- What it is for: the gripping face of a robot hand's palm. In a full grip, objects are pressed on it by four fingers, with up to 294 N hanging on the hand.
- It lies on a hard plastic palm shell. With x across from the centre toward the little finger, y toward the back and z toward the fingertips, the shell's front is at y −20 at z 40 and y −16.5 at z 88. Its half width grows from about 31 to 41.5 mm between those heights.
- The shell meets the back cover at y −3, and that joint must stay free.
- At the wrist, a metal collar ends at z 27.5. Near the fingers, hollows for the closed fingertips begin at about z 99.
- The thumb's rubber boot lies on the shell with a flat collar 1.9 mm thick, from about z 32 to 86 and inward to about x 3.
- Indoor use, with dust and skin grease. 600 a year.

Grip on smooth objects calls for rubber that follows the palm's double curve. Chloroprene stands grease and ageing, and is pressed over a core of the shell's own shape, so the pad fits without being stretched when it is bonded on.

The sheet is 1.2 mm thick, enough to cushion without making the palm bulky. Round ribs 0.8 mm high run over the little finger's half of the palm, on fifteen arcs 3.5 mm apart. Their centre lies beside the palm under the little finger, so they run slantwise and resist slipping both along and across the palm. They run down to about 0.3 mm at both ends, which leaves little edge to peel.

The edge stops 0.4 mm short of the shell's rim, which keeps the joint with the back cover free. An opening follows the boot's collar with 0.1 mm of gap. The upper edge is a shallow hollow curve that stays below the finger hollows.

The model, in CadQuery:

```python
"""Palm pad."""

import math
import cadquery as cq


def polar(radius, degrees):
    return radius * math.cos(math.radians(degrees)), radius * math.sin(math.radians(degrees))


PALM_W, PARTING, RIM = 83, -3, 0.05  # the covers meet at y = PARTING, each stopping RIM short of it
PAD_T = 1.2
RIB_H = 0.8
PALM_ROWS = [  # z, x0, x1, y0, y1, fullness at the back and at the front
    (26, -20.5, 21, -21, 22, 2.2, 2), (32, -26.5, 24.5, -21, 22.5, 2.5, 2.1), (40, -32, 30, -20, 22.5, 3.2, 2.3),
    (50, -36, 35, -18.5, 22.3, 4, 2.6), (62, -39, 38.7, -17, 22, 4.2, 2.9), (76, -40.8, 40.8, -16.5, 21.6, 4.4, 3.1),
    (88, -PALM_W / 2, PALM_W / 2, -16.5, 21.2, 4.5, 3.3), (100, -PALM_W / 2, PALM_W / 2, -16, 20.6, 4.6, 3.6),
    (107, -41.4, 41.4, -13.5, 20.2, 5, 3.9), (114, -41.2, 41.2, -10, 19.6, 5.4, 4), (124, -40.8, 40.8, -9, 18.6, 5.5, 4)]
COVER_FROM, PAD_TOP, PAD_SHORT = 27.6, 93.5, 0.4
RIB_CENTRE, RIB_RADII, RIB_R = (44, 90), [16 + 3.5 * k for k in range(15)], 1.3
RIB_FIELD = [(0, 30.5), (14, 30.5), (28.5, 46), (36.5, 66), (38.5, 89), (4, 90), (4.5, 50)]
BOOT_LINES = [(-8, 82), (1, 83), (9.5, 79.5), (11.5, 62), (12, 46), (8, 36),
              (-1, 35.5), (-13, 38), (-24.5, 42), (-29.5, 58), (-30.5, 75), (-22, 81)]
BOOT_WAY = polar(1, 225)  # the way in which it leaves the palm, in x and y
BOOT_COLLAR_W = 3


def section(z, x0, x1, y0, y1, above, below, slope):
    """The outline across Z at z: x0 to x1 wide at the parting, y0 to y1 high. above, below: 2 an ellipse, 3 full."""
    x, half, edges = (x0 + x1) / 2, (x1 - x0) / 2, []
    for high, power in ((y1 - PARTING, above), (y0 - PARTING, below)):
        lean = min(slope * abs(high), 0.6 * half)
        turns = [k * math.pi / 400 for k in range(401)]
        rise = [abs(math.sin(t)) ** (2 / power) if 0 < k < 400 else 0 for k, t in enumerate(turns)]
        fine = [cq.Vector(x + (half - lean * r) * math.copysign(abs(math.cos(t)) ** (2 / power), math.cos(t)), PARTING + high * r, z)
                for t, r in zip(turns, rise)]
        run = [0]
        for a, b in zip(fine, fine[1:]):
            run.append(run[-1] + (b - a).Length)
        points = [fine[0]]
        for k in range(1, 12):
            s = run[-1] * k / 12
            i = sum(r <= s for r in run) - 1
            points.append(fine[i] + (fine[i + 1] - fine[i]) * ((s - run[i]) / (run[i + 1] - run[i])))
        points.append(fine[-1])
        ways = [cq.Vector(-lean, way * high, 0).normalized() * (run[-1] / 12) for way in (1, -1)]
        edges.append(cq.Edge.makeSpline(points, tangents=ways, parameters=list(range(13)), scale=False))
    return cq.Wire.assembleEdges(edges)


def even(rows, count=24):
    """Rows at even steps, on curves that pass through the given ones and never overshoot them."""
    steps = [math.hypot(b[0] - a[0], max(abs(v - u) for u, v in zip(a[1:5], b[1:5]))) for a, b in zip(rows, rows[1:])]
    rates = [[(v - u) / h for u, v in zip(a, b)] for a, b, h in zip(rows, rows[1:], steps)]
    slopes = [rates[0], *([2 * p * q / (p + q) if p * q > 0 else 0 for p, q in zip(a, b)] for a, b in zip(rates, rates[1:])), rates[-1]]
    out = []
    for i in range(count):
        s, k = i * sum(steps) / (count - 1), 0
        while k < len(steps) - 1 and s > steps[k]:
            s, k = s - steps[k], k + 1
        t, h = s / steps[k], steps[k]
        out.append([(1 + 2 * t) * (1 - t) ** 2 * a + t * (1 - t) ** 2 * h * p + t * t * (3 - 2 * t) * b + t * t * (t - 1) * h * q
                    for a, b, p, q in zip(rows[k], rows[k + 1], slopes[k], slopes[k + 1])])
    return out


def neighbours(rows):
    return [(rows[max(k - 1, 0)], rows[min(k + 1, len(rows) - 1)]) for k in range(len(rows))]


def palm(wall=0.0, draft=1.5):
    """The palm inside its covers' outer faces; with wall, moved in by that much."""
    rows = even([(r[0], *(r[i] + wall * math.hypot(1, (b[i] - a[i]) / (b[0] - a[0])) * (1 if i % 2 else -1) for i in range(1, 5)), *r[5:])
                 for r, (a, b) in zip(PALM_ROWS, neighbours(PALM_ROWS))])
    steep = [min(math.hypot(1, max(abs(b[1] - a[1]), abs(b[2] - a[2])) / (b[0] - a[0])), 4) for a, b in neighbours(rows)]
    return cq.Workplane(obj=cq.Solid.makeLoft([section(*r, math.tan(math.radians(draft)) * s) for r, s in zip(rows, steep)]))


BOOT_STEPS = 3  # points on a ring, from one of BOOT_LINES to the next
BOOT_PLANE = cq.Plane((0, 0, 0), (-BOOT_WAY[1], BOOT_WAY[0], 0), (*BOOT_WAY, 0))


def boot_outline(out):
    """Where the boot's wall meets the palm, seen against BOOT_WAY and widened by out."""
    count, spots = len(BOOT_LINES), []
    for k in range(count * BOOT_STEPS):
        t, near = k % BOOT_STEPS / BOOT_STEPS, [BOOT_LINES[(k // BOOT_STEPS + i) % count] for i in (-1, 0, 1, 2)]
        spots.append([b + t * (c - a + t * (2 * a - 5 * b + 4 * c - d + t * (3 * (b - c) + d - a))) / 2
                      for a, b, c, d in zip(*near)])
    points = []
    for k, (x, z) in enumerate(spots):
        (x0, z0), (x1, z1) = spots[k - 1], spots[(k + 1) % len(spots)]
        length = math.hypot(x1 - x0, z1 - z0)
        points.append((x - out * (z1 - z0) / length, z + out * (x1 - x0) / length))
    return points


def palm_ribs(outside):
    """Round ribs on arcs about a point beside the palm, below the little finger. They run low at both ends."""
    front = outside.faces("<Y").val()
    field = cq.Face.makeFromWires(cq.Wire.makePolygon([cq.Vector(x, z, 0) for x, z in RIB_FIELD], close=True))
    ribs = cq.Workplane()
    for radius in RIB_RADII:
        arc = cq.Edge.makeCircle(radius, cq.Vector(*RIB_CENTRE, 0), cq.Vector(0, 0, 1), 175, 270)
        for run in arc.intersect(field).Edges():
            points, normals = [], []
            for p in run.positions([k / 8 for k in range(9)]):
                line = cq.Edge.makeLine(cq.Vector(p.x, -40, p.y), cq.Vector(p.x, PARTING, p.y))
                spot = min(line.intersect(outside.val()).Vertices(), key=lambda v: v.Y).Center()
                points.append(spot)
                normals.append(front.normalAt(spot))
            path = cq.Edge.makeSpline([point - normal * (RIB_R - RIB_H * (1 if 0 < k < 8 else 0.4))
                                       for k, (point, normal) in enumerate(zip(points, normals))])
            way = path.tangentAt(0)
            start = cq.Plane(path.startPoint(), way.cross(way.cross(normals[0])), way)
            ribs = ribs.add(cq.Workplane(start).circle(RIB_R).sweep(path, transition="transformed"))
    return ribs


def pad_zone():
    """From the collar up to a hollow edge under the knuckles."""
    x0, z0, radius = 10, PAD_TOP + 399, 400

    def touch(x, z, side):
        """Where the line from a corner meets the hollow."""
        angle = math.atan2(z - z0, x - x0) + side * math.acos(radius / math.hypot(x - x0, z - z0))
        return x0 + radius * math.cos(angle), z0 + radius * math.sin(angle)

    return (
        cq.Workplane("XZ", origin=(0, PARTING - RIM - PAD_SHORT, 0))
        .moveTo(-60, COVER_FROM)
        .lineTo(60, COVER_FROM)
        .lineTo(60, PAD_TOP)
        .lineTo(*touch(60, PAD_TOP, -1))
        .threePointArc((x0, z0 - radius), touch(-60, PAD_TOP + 5, 1))
        .lineTo(-60, PAD_TOP + 5)
        .close()
        .extrude(40)
    )


# the opening for the boot's collar
outline = boot_outline(BOOT_COLLAR_W + 0.1)
opening = (
    cq.Workplane(BOOT_PLANE)
    .spline(outline, periodic=True, parameters=list(range(len(outline) + 1)), makeWire=True)
    .extrude(60)
)

outside = palm(-PAD_T)
pad = outside.intersect(pad_zone()).union(palm_ribs(outside)).cut(opening).cut(palm())

result = pad
```
